A robot arm of 1,154 kg stands on a concrete floor. This part spreads its load and ties it down. Positions are from the arm's vertical axis.

- The arm's foot lies within 830 x 830 mm, is 32 mm thick, and bears only outside a 644 mm circle.
- Its eight M24 x 60 bolts enter from above at (±365, ±290) and (±290, ±365).
- Hard stops give an overturning moment of 28 kN m and a torque of 12 kN m about the vertical.
- The floor takes M20 anchors at up to 12 kN pull each. They must be reachable with the arm in place.
- Dry indoor hall; 15 a year.

The bolts leave 60 - 32 = 28 mm for thread, so I take 30 mm plate in S235 and tap it right through. That is more than one diameter of M24.

The anchors have to clear the foot, which ends at 415 mm. I put them at 450 mm on a plate 1,000 mm square: three along each of two sides and one midway on the others. Tipping about an edge, the far row sees 28 kN m x 0.95 / 3.215 m² = 8.3 kN per anchor, below the 12 allowed.

Nothing bears inside 644 mm, so a 400 mm hole takes out 30 kg and leaves about 205.

A plate this thick with a plain outline is flame cut, then drilled and tapped in a jig. The outer edges and anchor holes get a 0.5 mm chamfer, because hands meet them, and paint keeps off rust.

CAD program (build123d, mm):

```python
"""Bedplate."""

import math
from collections import namedtuple
from functools import cache
from build123d import *

BED_T = 30
X, Y, Z = Vector(1, 0, 0), Vector(0, 1, 0), Vector(0, 0, 1)
PITCH = {3: 0.5, 4: 0.7, 5: 0.8, 6: 1, 8: 1.25, 10: 1.5, 12: 1.75, 16: 2, 20: 2.5, 24: 3}
CLEAR = {3: 3.4, 4: 4.5, 5: 5.5, 6: 6.6, 8: 9, 10: 11, 12: 13.5, 16: 17.5, 20: 22, 24: 25}
EDGE_BREAK = 0.5  # the chamfer on cut edges that a hand meets
Bolts = namedtuple("Bolts", "m length spots grip sunk hexagon washer", defaults=(0, False, False))


def face_at(origin, normal, across=None):
    """A joint face: a plane whose x runs along the piece's x where it can, else along its y."""
    return Plane(origin, x_dir=across or (Y if abs(normal.X) > 0.9 else X), z_dir=normal)


def grid(us, vs):
    return tuple((u, v) for u in us for v in vs)


def outline(points):
    """A face through corners (u, v) or (u, v, radius)."""
    area = sum(a[0] * b[1] - a[1] * b[0] for a, b in zip(points, [*points[1:], points[0]]))
    with BuildSketch() as sketch:
        Polygon(*[p[:2] for p in (points if area > 0 else points[::-1])], align=None)
        for p in points:
            if len(p) > 2 and p[2]:
                fillet(sketch.vertices().sort_by_distance((p[0], p[1], 0))[0], p[2])
    return sketch.sketch


def oblong(u0, u1, v0, v1, r=0):
    return [(u0, v0, r), (u1, v0, r), (u1, v1, r), (u0, v1, r)]


def slab(shape, at, thick, taper=0, mode=Mode.ADD):
    """Extrudes an outline from a plane, along its normal or, if thick is negative, against it."""
    face = at * (outline(shape) if isinstance(shape, list) else shape)
    return extrude(face, amount=abs(thick), dir=at.z_dir * math.copysign(1, thick), taper=taper, mode=mode)


def turn(profile, at=Plane.XY, mode=Mode.ADD):
    """Revolves a profile of (radius, height) about the plane's normal."""
    return revolve(Plane(at.origin, x_dir=at.x_dir, z_dir=-at.y_dir) * outline(profile), Axis(at.origin, at.z_dir), mode=mode)


def rods(at, spots, d, z0, z1, mode=Mode.ADD):
    """Cylinders on a plane, from z0 to z1 along its normal."""
    with Locations(*[at.location * Pos(u, v, (z0 + z1) / 2) for u, v in spots]):
        Cylinder(d / 2, abs(z1 - z0), mode=mode)


def bore(at, d, z0, z1, spots=((0, 0),)):
    rods(at, spots, d, z0, z1, Mode.SUBTRACT)


def thread_depth(bolts):
    return math.ceil(bolts.length - bolts.grip + 4 * PITCH[bolts.m])


def tapped(at, bolts, depth=None):
    """The tapped holes behind a joint face."""
    bore(at, bolts.m, -(depth or thread_depth(bolts)), 0, bolts.spots)


def mouth(at, d, edge=1):
    """The lead-in chamfer of a bore that opens in this face."""
    turn([(0, -edge), (d / 2, -edge), (d / 2 + edge, 0), (0, 0)], at, Mode.SUBTRACT)


def break_mouths(z, way, d, spots):
    """Countersinks the holes that open in this direction, in a plate's face at this height."""
    for u, v in spots:
        mouth(face_at((u, v, z), way), d, EDGE_BREAK)


def break_edges(piece, *ways):
    """Chamfers the outline of the piece's outermost face in each of these directions."""
    faces = [piece.faces().filter_by(Axis((0, 0, 0), way)).sort_by(Axis((0, 0, 0), way))[-1] for way in ways]
    chamfer([edge for face in faces for edge in face.outer_wire().edges()], EDGE_BREAK)


BED = 1000
FOOT_T = 32
FOOT_BOLTS = Bolts(24, 60, grid((-365, 365), (-290, 290)) + grid((-290, 290), (-365, 365)), FOOT_T, 0, True)
ANCHOR_HOLES = grid((-450, 0, 450), (-450, 450)) + grid((-450, 450), (0,))


@cache
def make_bedplate():
    with BuildPart() as plate:
        slab(oblong(-BED / 2, BED / 2, -BED / 2, BED / 2, 40), Plane.XY, -BED_T)
        break_edges(plate, Z, -Z)
        bore(Plane.XY, 400, -BED_T, 0)
        bore(Plane.XY, CLEAR[20], -BED_T, 0, ANCHOR_HOLES)
        break_mouths(0, Z, CLEAR[20], ANCHOR_HOLES)
        tapped(Plane.XY, FOOT_BOLTS, BED_T)
    return plate.part


result = make_bedplate()
```
